In a planetary grinding head, four pinions roll inside a fixed internal gear and so carry the discs round.

- Pinions: 20 teeth, module 3, 20° pressure angle, 20 mm wide, on a 234 mm radius. Their lower faces are level with the ring's lower face.
- The pinion shafts end 4 mm above the pinions and must stay 6 mm clear of the plate that the ring hangs from.
- Plate: 588 mm diameter. Twelve M8 screws come down through it on a 281 mm radius, and two 8 mm dowels on the same radius, opposite each other and each midway between two screws. A grease nipple in the plate, on a 264 mm radius and 22.5° from a dowel, must open into a tooth space.
- A rubber dust seal is stretched round the ring's outside, at 588 mm diameter.
- Load: at most 57 N m at one pinion. Grease lubrication; the pinions pass at about 115 rpm.
- 300 a year.

A pinion of 30 mm pitch radius on a 234 mm orbit needs a ring of 264 mm pitch radius: 176 teeth of module 3.

At 57 N m the tooth force is 1.9 kN. Over 20 mm of width that bends the teeth with some 60 MPa. C45 carries this without hardening, and so the ring avoids the distortion that heat treatment would bring at this diameter.

The ring is 30 mm thick: 20 mm for the pinions, 4 mm for the shaft ends and 6 mm of clearance. It thus keeps the shafts off the plate without a separate spacer.

It starts as a plasma-cut ring with stock left on. The teeth are then shaped, since a hob cannot reach inside. Their tips stop 0.85 of a module inside the pitch circle and leave 1.2 mm to the pinions' roots. Outside the teeth there is room for the M8 threads and dowel holes, with about 9 mm of steel on either side.

CAD program (build123d, mm):

```python
"""Ring gear. Its lower face, level with the pinions', lies at z = 171; the plate lies on its upper face."""

import math
from build123d import *

MODULE = 3
BACKLASH = 0.15
RING_TEETH = 176
PINION_Z = 171
RING_T, RING_R, RING_SCREWS, RING_SCREW_R = 30, 294, 12, 281  # the pinion shafts end 6 under the plate
SIDES = (-1, 1)


def polar(r, angle, about=(0, 0)):
    return about[0] + r * math.cos(math.radians(angle)), about[1] + r * math.sin(math.radians(angle))


def circle_of(r, count, first=0):
    return [polar(r, first + 360 / count * k) for k in range(count)]


def half_tooth(module, teeth, radius, backlash):
    """Half the angle that an involute tooth takes up at a radius; pressure angle 20 degrees."""
    involute = lambda a: math.tan(a) - a
    base = module * teeth / 2 * math.cos(math.radians(20))
    return math.degrees((math.pi * module / 2 - backlash) / (module * teeth) + involute(math.radians(20)) - involute(math.acos(min(base / radius, 1))))


RING_BOLTS = circle_of(RING_SCREW_R, RING_SCREWS, 15)
RING_DOWELS = circle_of(RING_SCREW_R, 2, 90)
RING_TIP = MODULE * (RING_TEETH / 2 - 0.85)  # shortened tips clear the small pinions' roots


def ring_teeth():
    """Corners of the inner teeth; two straights follow each involute flank within 0.02."""
    flank = [(r, half_tooth(MODULE, RING_TEETH, r, -BACKLASH)) for r in (RING_TIP, MODULE * RING_TEETH / 2, MODULE * (RING_TEETH / 2 + 1.25))]
    return [polar(r, 360 / RING_TEETH * k + side * a) for k in range(RING_TEETH) for side in SIDES for r, a in flank[::-side]]


with BuildPart() as ring:
    with BuildSketch(Plane.XY.offset(PINION_Z)):
        Circle(RING_R)
        Polygon(*ring_teeth(), align=None, mode=Mode.SUBTRACT)
        with Locations(*RING_BOLTS, *RING_DOWELS):
            Circle(4, mode=Mode.SUBTRACT)
    extrude(amount=RING_T)

result = ring.part
```
